Chips and coolant must be kept from the gap where a robot's forearm turns on its elbow housing, at up to 222°/s. There is no room for a rubbing seal, and nothing may touch the turning side.

Datum: the housing's end face, on the forearm's axis. The housing is 170 mm across and has a 148 mm bore. In that bore, screw heads of the reducer reach out to a radius of 70.3 mm and up to 1 mm below the face. The reducer's flange lies 6 mm below it.

The turning disc is 170 mm across, with its underside 7.3 mm above the face. A hub on it, 138 mm across, reaches down to 4.5 mm. A 4 mm zeroing pin is laid across the gap at the rim, and comes in to a radius of 83 mm. Make 300 a year.

A fixed, stepped ring makes the way in narrow and crooked. It is turned from C45 tube and blackened. Nothing loads it, so a 4 mm spigot set in the 148 mm bore with retaining compound holds it, without screws.

Above the face it stands 6.5 mm high. That leaves 0.8 mm to the disc's underside, and the disc's hub dips 2 mm into the ring. Dirt has to pass the narrow flat gap and then turn a corner. It remains a labyrinth and will not hold back a jet.

The inside is 142 mm across: 2 mm clear of the hub all round, and 0.7 mm clear of the screw heads beside the spigot. The spigot ends 2 mm short of the reducer's flange. The outside is 165 mm across, which keeps it 0.5 mm inside the zeroing pin.

CAD program (OpenSCAD, mm):

```openscad
// Dust ring.

$fn = 360;

LEAD = 0.6;  // lead-in chamfer of bores and spigots
FIT = 0.04;  // a pilot's clearance, taken off the spigot
BARREL_R = 85;
WAVE32_OD = 147;

C = LEAD;
DUST_SPIGOT = (WAVE32_OD + 1 - FIT) / 2;  // set in the housing's mouth with retaining compound
DUST_RING = [
    [71, -4],
    [DUST_SPIGOT - C, -4],
    [DUST_SPIGOT, C - 4],
    [DUST_SPIGOT, 0],
    [BARREL_R - 2.5, 0],
    [BARREL_R - 2.5, 6.5],
    [71, 6.5]
];

// A profile of [radius, height] revolved about the z axis.
module turned(profile) {
    rotate_extrude()
        polygon(profile);
}

turned(DUST_RING);
```
